Design the clear side wall of a bench-top fume hood. One shape must serve left and right: two per hood, 4,000 a year. Positions are forward of and above its lower rear corner, in mm.

- The roof rests on it at 831.5.
- M6 studs pass through it into the steel back panel at (19, 14), (19, 340) and (19, 685), the steel ceiling at (64, 776) and (430, 776), and the sill at (591, 14).
- The sash shuts by its own weight against the front edge. That edge is upright at 454 above height 690 and slopes 12.5° forward from there to the bench.
- A half-round rubber buffer, radius 7, sits in the slope at height 418.
- Hoses enter at (120, 88) through a rubber cover with a 74 mm neck and an 8 mm groove.

Worst load is half of a 69 kg hood, 340 N. Rooms run from 15 to 40 °C.

The wall has to be seen through, carry the roof and stop the sash. I rout it from clear acrylic sheet, 8 mm thick to fill the port cover's groove.

Strength does not decide the thickness: across the two upper holes, 340 N / (438 × 8 mm) is 0.1 MPa. Heat decides the holes. Between the back panel's outer nuts, 671 mm apart, acrylic outgrows steel by 58e-6 × 671 × 20 = 0.8 mm from 20 to 40 °C. The six stud holes are therefore 8 mm, which gives an M6 stud 1 mm a side.

The front edge follows the sash, which falls shut on it and its buffer without a spring. A half-round notch of 7 mm radius locates the buffer. The 74 mm port hole ends 51 mm above the bench. Every cut goes straight through and neither face has a feature of its own, so the same piece fits both sides.

The part in build123d (millimetres):

```python
"""Side panel."""

from math import radians, tan
from build123d import *

STEEL = 1.5
M6_HOLE = 8
PANEL = 8
LEAF = 8
ROOF_Z = 833
CEILING_Z = ROOF_Z - STEEL
FRONT_Y = -454
KNOB_Z, FOOT_KNOB_Z = 776, 14
ROOF_KNOBS = [(-64, KNOB_Z), (-430, KNOB_Z)]
BACK_KNOBS = [(-19, z) for z in (FOOT_KNOB_Z, 340, 685)]
SILL_KNOB = (-591, FOOT_KNOB_Z)
PORT_AT = (-120, 88)
PORT_HOLE = 74
LEAN = 12.5
HINGE_Z = 692
AXIS_UP = 9.5
BUFFER_AT = 277
BUFFER_R = 7
HINGE_Y = FRONT_Y - LEAF - AXIS_UP
UPPER = Location((0, HINGE_Y, HINGE_Z), (90 - LEAN, 0, 0)) * Pos(0, 0, -LEAF - AXIS_UP)
KINK_Z = UPPER.position.Z + (FRONT_Y - UPPER.position.Y) / tan(radians(LEAN))
FOOT_Y = FRONT_Y - KINK_Z * tan(radians(LEAN))


def side_view(place):
    return place.position.Y, place.position.Z


with BuildPart() as panel:
    with BuildSketch() as outline:
        Polygon((0, 0), (0, CEILING_Z), (FRONT_Y, CEILING_Z), (FRONT_Y, KINK_Z), (FOOT_Y, 0), align=None)
        fillet(outline.vertices().filter_by(lambda v: v.Y != KINK_Z), 2)
        with Locations(*ROOF_KNOBS, *BACK_KNOBS, SILL_KNOB):
            Circle(M6_HOLE / 2, mode=Mode.SUBTRACT)
        with Locations(PORT_AT):
            Circle(PORT_HOLE / 2, mode=Mode.SUBTRACT)
        with Locations(side_view(UPPER * Pos(0, -BUFFER_AT))):
            Circle(BUFFER_R, mode=Mode.SUBTRACT)
    extrude(amount=PANEL, dir=(0, 0, 1))

result = panel.part
```
